- Inner wall of a greased gear room in a robot's wrist. A torch cable runs through it.
- Datum: the wrist's bend axis, x along the tool axis.
- Housing: aluminium floor from x = 61 to 66 with a 20 H7 bore; the gear room is on the far side.
- Turning parts round it begin at x = 68 and leave a bore of 19 mm.
- Tool flange seal: 18 mm lip at x = 118 to 121, turning at up to 104 rpm.
- Cable: 15 mm, plugs no thicker, pushed through from the flange. It bends sharply where it leaves at x = 61.
- Grease must stay in with the cable out, and up to 50 K above room temperature.
- 300 a year.

Only 2 mm a side lies between a 15 mm cable and the 19 mm bore of the turning parts. I make the tube 18 mm outside and 16.5 inside. That leaves 0.5 mm outside, 0.75 mm round the cable and a wall of 0.75 mm, which calls for steel. It is turned from C45, with the outside cut while the bar is still solid.

The head is 20.05 mm and is pressed into the 20 H7 floor, with at least 0.022 mm of interference. At 50 K the aluminium outgrows the steel by 20 × 11.5 × 10⁻⁶ × 50 = 0.012 mm, so the joint stays tight. A 23 mm collar stops the tube against the floor.

The seal's track is ground to Ra 0.4, and its end is chamfered to lead the lip on. At x = 61 the bore flares to 18.7 mm, so the cable bends over a bell mouth and not an edge.

The part in CadQuery (millimetres):

```python
"""Wrist tube. Its axis is z here, which is the brief's x, measured from the wrist's bend axis."""

import cadquery as cq

LEAD_IN = 0.6
J6_REDUCER_FACE = 18
DRUM_X = (61, 99)
DRUM_FLOOR = 66
WRIST_TUBE_D, WRIST_TUBE_BORE, WRIST_TUBE_SEAT, WRIST_TUBE_HEAD = 18, 16.5, 20, 20.05  # the gear room's inner wall, pressed into its floor
FLANGE = DRUM_X[1] + J6_REDUCER_FACE

WRIST_TUBE_END = FLANGE + 5
WRIST_TUBE = [(WRIST_TUBE_SEAT - 0.4, DRUM_X[0]), (WRIST_TUBE_HEAD, DRUM_X[0] + LEAD_IN), (WRIST_TUBE_HEAD, DRUM_FLOOR), (23, DRUM_FLOOR), (23, DRUM_FLOOR + 1), (WRIST_TUBE_D, DRUM_FLOOR + 1),
              (WRIST_TUBE_D, WRIST_TUBE_END - 0.8), (WRIST_TUBE_D - 0.6, WRIST_TUBE_END), (WRIST_TUBE_BORE, WRIST_TUBE_END),
              *[(WRIST_TUBE_BORE + flare, DRUM_X[0] + x) for flare, x in ((0, 6), (0.4, 3.5), (1.2, 1.3), (2.2, 0))]]  # the torch cable bends over this bell mouth

wrist_tube = (
    cq.Workplane("XZ")
    .polyline([(d / 2, z) for d, z in WRIST_TUBE])
    .close()
    .revolve(360, (0, 0), (0, 1))
)

result = wrist_tube
```
